A sprayer drone's rear arms leave its body through openings in two thin plastic half-shells. This part closes one opening round the arm and ties the two shells together there.

Datum: the centre of the opening, on the outer face at the seam.
- Opening: 100 mm long, 62 mm high, corners of 28 mm, half above and half below the seam.
- Shells: 1.5 mm thick, leaning inward by 6 degrees both above and below the seam. They may be drilled.
- Arm: a 40 mm round tube at seam height. Its axis crosses the outer face 2.9 mm aft of the datum and runs outward and aft, 52.3 degrees from square to the wall.
- The frame carries the arm's loads; this part sees spray, washing and rotor wash.
- The left and right sides should share one part.
- 120 a year.

A slanted sleeve on a flange that bends at the seam would need a mould with slides. At 120 a year I sinter it in PA12.

The flange lies inside the shells and follows their 6-degree lean with 0.1 mm of play. It is 1.6 mm thick and laps the opening by 2.5 mm all round, so 105 by 67 mm. Its forward corners are rounded to 30 mm. The aft ones are only 5 mm, because each holds a screw boss, 28 mm above and below the seam. There the opening's own 28 mm corner leaves shell to screw through. One screw in each half ties the shells together.

The sleeve is bored 40.3 mm for the tube and is 45 mm outside, with a 47 mm bead over its last 5 mm. It runs 64 mm out along the arm. The bore leaves 0.15 mm all round the tube, where spray would creep in, so a bead of silicone closes it at the sleeve's outer end; it is cut to draw the arm out. Everything is symmetrical about the seam, so the same part turned over fits the other side.

CAD program (CadQuery, mm):

```python
"""Rear root socket, as it stands on the right. x runs outward along the arm's axis from the fuselage's middle plane, z up; the brief's datum is at (173.4, -1.8, 0)."""

import math
import cadquery as cq

PILOT = {2.2: 1.7, 2.9: 2.3, 3.5: 2.8}  # for tapping screws in nylon
SIDES = (1, -1)


def slope(angle):
    return math.tan(math.radians(angle))


apex, angle, end = 90, 55, 240  # the right arm's line leaves x = 0 at y = apex; sleeve end is measured along it
TUBE_D = 40
SLEEVE_D = 47
WALL = 1.5
HALF_W = 107
TAPER_Y = 100
TAIL_Y = 315
TAIL_HALF = 97
SIDE_DRAFT = 6
TAPER = math.degrees(math.atan2(HALF_W - TAIL_HALF, TAIL_Y - TAPER_Y))
y, length = 231, 100  # y, length
ROOT_OPENING_H, FLANGE_T, FLANGE_LAP, FLANGE_GAP, FLANK_SCREW = 62, 1.6, 2.5, 0.1, (3, 28)  # the screws stand so far ahead of the opening's back end, and off the seam

high, long = ROOT_OPENING_H / 2 + FLANGE_LAP, length / 2 + FLANGE_LAP

# x outward along the arm, from the fuselage's middle plane
arm_line = cq.Location((0, apex, 0), (0, 0, 1), angle)

# On the right flank at the seam: x along it aft, y up, z outward.
flank_place = (
    arm_line.inverse
    * cq.Location((HALF_W - (y - TAPER_Y) * slope(TAPER), y, 0), (0, 0, 1), TAPER)
    * cq.Location(cq.Plane.YZ())
)
flank = cq.Plane(flank_place)
across = cq.Plane(flank.origin, flank.yDir, flank.xDir)


def wall(deep):
    return [(rise, -deep - abs(rise) * slope(SIDE_DRAFT)) for rise in (-high - 1, 0, high + 1)]


face, back = wall(WALL + FLANGE_GAP), wall(WALL + FLANGE_GAP + FLANGE_T)

flange = (
    cq.Sketch()
    .rect(2 * long, 2 * high)
    .vertices("<X")
    .fillet(30)
    .reset()
    .vertices(">X")
    .fillet(5)
    .reset()
)
outside = (
    cq.Workplane(across)
    .polyline([*face, (high + 1, 5), (-high - 1, 5)])
    .close()
    .extrude(length, both=True)
)
inside = (
    cq.Workplane(across)
    .polyline([*back, (high + 1, -200), (-high - 1, -200)])
    .close()
    .extrude(300, both=True)
)

socket = (
    cq.Workplane(flank)
    .placeSketch(flange)
    .extrude(-10)
    .cut(outside)
    .union(cq.Workplane("YZ", origin=(40, 0, 0)).circle((SLEEVE_D - 2) / 2).extrude(end - 40))
    .union(cq.Workplane("YZ", origin=(end - 5, 0, 0)).circle(SLEEVE_D / 2).extrude(5))
    .cut(inside)
)

for side in SIDES:
    rise = FLANK_SCREW[1]
    screw = cq.Plane(
        flank_place
        * cq.Location((length / 2 - FLANK_SCREW[0], side * rise, -rise * slope(SIDE_DRAFT)))
        * cq.Location((0, 0, 0), (1, 0, 0), -side * SIDE_DRAFT)
    )
    boss = cq.Workplane(screw).workplane(offset=-(WALL + 1)).circle(6 / 2).extrude(-3.5)
    pilot = cq.Workplane(screw).circle(PILOT[2.2] / 2).extrude(-8)
    socket = socket.union(boss).cut(pilot)

result = socket.cut(cq.Workplane("YZ").circle((TUBE_D + 0.3) / 2).extrude(end))
```
